This is the floor of the battery tunnel in a driverless rack carrier, and the lower tie of its welded frame. Datum: the floor under the robot's centre, Z up, millimetres.

- Two upright bulkheads, 12 thick, stand on its top face at Z 54. Their inner faces are at X ±168 and they run from Y −450 to 450.
- Two battery rails, 20 wide, stand on the same face at X ±100, over the same length. They carry a 48 kg pack.
- The laden frame pulls it apart along X with about 20 kN.
- The pack above needs cooling air from below.
- Skirt walls limit it at Y ±498. Motors swing past at X ±188. Nothing may hang below Z 35.
- Indoors, dry; 60 a year.

The plate has to tie two bulkheads together, carry two rails and let air through. Flat S235 does this: it welds readily to the frame and needs only laser cutting.

It is 360 mm wide, flush with the bulkheads' outer faces, and 994 mm long, which leaves 1 mm to each skirt wall.

Three openings of 120 × 180 mm let air up to the pack. They lie between the rails, 30 mm clear of each, so the rails keep their full footing. Their 25 mm corners avoid sharp notches in a plate under tension.

Through the openings 994 − 3 × 180 = 454 mm of width is left. At 12 mm thick, 20 kN gives 20,000 / 5,448 = 3.7 MPa. Strength would allow far less; 12 mm matches the bulkheads, so both come from one stock plate and the weld joins equal thicknesses.

The model, in FreeCAD:

```python
"""Base plate. Z 0 is its underside, which lies 42 above the floor."""

import FreeCAD as App
import Part
from FreeCAD import Vector

HALF_WIDTH = 500
SHEET = 2
PLATE = 12
TUNNEL = 168
AIR_HOLE, AIR_HOLES = (120, 180), [(0, y) for y in (-260, 0, 260)]


def block(size, z, radius, at=(0, 0)):
    """A rectangle of size, extruded from z[0] to z[1]."""
    corner = Vector(at[0] - size[0] / 2, at[1] - size[1] / 2, z[0])
    box = Part.makeBox(size[0], size[1], z[1] - z[0], corner)
    upright = [e for e in box.Edges if e.BoundBox.ZLength > 1]
    return box.makeFillet(radius, upright)


part = block((2 * (TUNNEL + PLATE), 2 * (HALF_WIDTH - SHEET - 1)), (0, PLATE), 6)
part = part.cut([block(AIR_HOLE, (0, PLATE), 25, at) for at in AIR_HOLES])  # air for the battery

result = part.removeSplitter()
Part.show(result)
```
